A model builder fits this lever to a servo to pull one control wire. It goes on a white acetal spline: 21 round serrations, 3.0 mm over the crests and 2.7 mm in the roots, 2.2 mm long. The servo's case begins 2.25 mm below the spline's tip. A 1.2 mm screw with a 2.4 mm head holds the lever from above.

The wire is 0.6 mm thick and hooks in at 4.0 or 5.3 mm from the axis, on one side only. Stall torque is 9.1 mN m. Expect dry air and fitting by hand. One goes into each of 200,000 bags a year.

The lever has to grip a fine spline and carry 9.1 / 5.3 = 1.7 N at its outer hole. PA6, injection moulded, is tough enough for a thin arm and forms the serrations directly.

The socket is 1.6 mm deep with 0.04 mm of play on the diameter. It keeps the hub 0.65 mm off the case and leaves a 0.6 mm floor under the screw head. A 4.25 mm hub puts 0.6 mm of wall round the spline.

The arm is 0.8 mm thick and 1.9 mm wide, with 0.8 mm blends into the hub. Where the blends end it bends most: 1.7 N × 2.96 mm gives about 11 MPa, low for nylon. Holes of 0.65 mm let the wire turn with little slack. The arm ends at 6.4 mm, leaving 0.78 mm beyond the outer hole.

CAD program (CadQuery, mm):

```python
"""Single horn."""

import math
import cadquery as cq

LEAD_IN = 0.1
SPLINE_D = 3
SPLINE_ROOT_D = 2.7
SPLINE_TEETH = 21
SPLINE_CREST = 0.33  # half the width of a tooth's round crest, in pitches
HUB_D = 4.25  # wide enough to go round the spline
HUB_H, SOCKET_DEPTH, SPLINE_PLAY, HORN_HOLE_D = 2.2, 1.6, 0.04, 1.3
ARM_T, ARM_TIP_R, ARM_BLEND, ARM_EDGE_R = 0.8, 0.95, 0.8, 0.15
LINK_RADII, LINK_D = (4, 5.3, 6.6), 0.65
SINGLE_END = 6.4


def polar(radius, angle):
    return radius * math.cos(angle), radius * math.sin(angle)


def spline_outline(z, play=0):
    """The 21-tooth serration of the servo's spline; with play on the diameter it is the lever's socket."""
    tip_r, root_r, step = (SPLINE_D + play) / 2, (SPLINE_ROOT_D + play) / 2, 2 * math.pi / SPLINE_TEETH
    flank_r = root_r + (tip_r - root_r) * (1 - 2 * SPLINE_CREST)
    spline = cq.Workplane("XY", origin=(0, 0, z)).moveTo(*polar(flank_r, -SPLINE_CREST * step))
    for k in range(SPLINE_TEETH):
        spline = spline.threePointArc(polar(tip_r, k * step), polar(flank_r, (k + SPLINE_CREST) * step))
        spline = spline.threePointArc(polar(root_r, (k + 0.5) * step), polar(flank_r, (k + 1 - SPLINE_CREST) * step))
    return spline.close()


def horn(arm, holes):
    """An arm, flat on z = 0, with its hub and the socket for the spline above it. On the servo it is turned over, and the screw head bears on z = 0."""
    hub = cq.Workplane("XY").circle(HUB_D / 2).extrude(HUB_H).faces(">Z").edges().fillet(ARM_EDGE_R)
    socket = spline_outline(HUB_H, SPLINE_PLAY).extrude(-SOCKET_DEPTH)
    return (
        arm.union(hub)
        .cut(socket)
        .faces(">Z")
        .workplane(origin=(0, 0, HUB_H))
        .cskHole(HORN_HOLE_D, SPLINE_D + 2 * LEAD_IN, 90)
        .pushPoints([(x, 0) for x in holes])
        .hole(LINK_D)
    )


arm = (
    cq.Workplane("XY")
    .circle(HUB_D / 2)
    .extrude(ARM_T)
    .union(cq.Workplane("XY").center(-SINGLE_END / 2, 0).slot2D(SINGLE_END, 2 * ARM_TIP_R).extrude(ARM_T))
    .edges("|Z")
    .edges(cq.selectors.BoxSelector((-HUB_D / 2, -HUB_D / 2, 0), (-ARM_TIP_R, HUB_D / 2, ARM_T)))
    .fillet(ARM_BLEND)
)

result = horn(arm, [-r for r in LINK_RADII[:2]])
```
